- The funnel of a water cannon on a toy robot's forehead. It frames a blue lens and should stand out from the brow.
- Datum: the funnel's axis, with 0 at the floor of its seat and depth counted forward.
- Seat in the brow: a cone, 9.6 mm across at the floor and 19.6 mm at depth 6. The brow's front face is at depth 7. Above the axis most of the cone is open.
- Lens: a dish 16 mm across its flange, whose foot is 6 mm across. From the foot the dish widens to 13.4 mm, and the flange's back is 4.6 mm in front of the foot. A 2.8 mm stud runs from the foot back through the brow and is headed behind it.
- Nothing limits it in front.
- Load: fingers, and drops from 850 mm on the head.
- 100,000 a year.

The lens already has a stud that ends behind the brow, so it can clamp the funnel too. The nozzle then needs no fastener of its own, only a 2.95 mm hole in a floor 1.4 mm thick, on which the lens's foot stands.

Outside it follows the seat with 0.2 mm of room, and ends at depth 8.5, 1.5 mm in front of the brow. Inside, a cone clears the dish, and a step at depth 5.8 opens to 16.4 mm for the flange. The flange does not touch that step, so the clamping force goes through the foot alone. The wall outside the step is 1.2 to 1.5 mm.

The outside tapers backward and the inside opens forward, except for two straight faces: the wall round the flange, 2.4 mm long, and the stud's hole, 1.4 mm long. Both are short enough to leave the core without draft, and nothing is undercut, so an ABS moulding parted at the rim needs no slides.

CAD program (build123d, mm):

```python
"""Nozzle. The water cannon's funnel, which the lens holds in the brow; the floor of its seat is at y = 0, its axis at x = 0, z = 302.3, and forward is -y."""

from math import atan2, cos, radians, sin, tan
from build123d import *

DRAFT = 1
STAKE_PLAY = 0.15
NOZZLE_Z, NOZZLE_D, NOZZLE_DEEP, NOZZLE_SEAT, NOZZLE_FOOT, LENS_D = 302.3, 19.4, 27.5, 19, 9.2, 16.4
LENS_STUD = 2.8
FRONT = Plane.XZ
ADD = Mode.ADD
CUT = Mode.SUBTRACT
TOOL = Mode.PRIVATE


def sketch(points, inset=0):
    """A closed outline through corners (u, v) or (u, v, radius), drawn inset inside them."""
    if sum(a[0] * b[1] - b[0] * a[1] for a, b in zip(points, [*points[1:], points[0]])) < 0:
        points = points[::-1]
    corners, arcs = [Vector(p[0], p[1]) for p in points], []
    for k, here in enumerate(corners):
        come, go = (here - corners[k - 1]).normalized(), (corners[(k + 1) % len(corners)] - here).normalized()
        turn = atan2(come.cross(go).Z, come.dot(go))
        side = 1 if turn > 0 else -1
        inward = Vector(-come.Y - go.Y, come.X + go.X).normalized()
        tip = here + inward * (inset / cos(turn / 2))
        r = max(points[k][2] - side * inset, 0.3) if len(points[k]) > 2 and points[k][2] else 0
        reach = r * tan(abs(turn) / 2)
        arcs.append((tip - come * reach, tip + inward * (side * r * (1 / cos(turn / 2) - 1)), tip + go * reach, r))
    edges = []
    for (start, mid, end, r), following in zip(arcs, [*arcs[1:], arcs[0]]):
        if r:
            edges.append(Edge.make_three_point_arc(start, mid, end))
        if (following[0] - end).length > 1e-5:
            edges.append(Edge.make_line(end, following[0]))
    return Face(Wire(edges))


def lean(height, draft=DRAFT):
    return abs(height) * tan(radians(draft))


def feature(solid, mode):
    if mode != TOOL:
        add(solid, mode=mode)
    return solid


def spin(plane, centre, profile, mode=ADD, inset=0, start=0, arc=360):
    """Revolves a profile of (radius, height) corners about the plane's normal through centre."""
    origin = plane.from_local_coords((*centre, 0))
    radial = plane.x_dir * cos(radians(start)) + plane.y_dir * sin(radians(start))
    section = Plane(origin, radial, radial.cross(plane.z_dir)) * sketch(profile, inset)
    return feature(Solid.revolve(section, arc, Axis(origin, plane.z_dir)), mode)


def rod(plane, centre, d, start, end, mode=ADD, draft=0, edge=0, bevel=0):
    """A round boss or hole, d across at start, with draft towards end (negative: it widens)."""
    r, way = d / 2 - lean(end - start, draft), 1 if end > start else -1
    tip = [(r, end - way * bevel), (r - bevel, end)] if bevel else [(r, end, edge)]
    return spin(plane, centre, [(0, start), (d / 2, start), *tip, (0, end)], mode)


def funnel(seat, room, mode):
    """The nozzle's cone, with room all round."""
    r, rim = NOZZLE_D / 2 + room, NOZZLE_DEEP - NOZZLE_SEAT
    spin(FRONT, (0, NOZZLE_Z), [(0, seat), (NOZZLE_FOOT / 2 + room, seat), (r - 0.1, seat + rim - 2.5), (r, seat + rim), (0, seat + rim)], mode)


r, rim = LENS_D / 2, NOZZLE_DEEP - NOZZLE_SEAT
with BuildPart() as nozzle:
    funnel(0, 0, ADD)
    spin(FRONT, (0, NOZZLE_Z), [(0, 1.4), (3.4, 1.4), (r - 0.9, rim - 2.7), (r, rim - 2.7), (r, rim - 0.3), (r + 0.3, rim), (0, rim)], CUT)
    rod(FRONT, (0, NOZZLE_Z), LENS_STUD + STAKE_PLAY, 1.4, 0, CUT)

result = nozzle.part
```
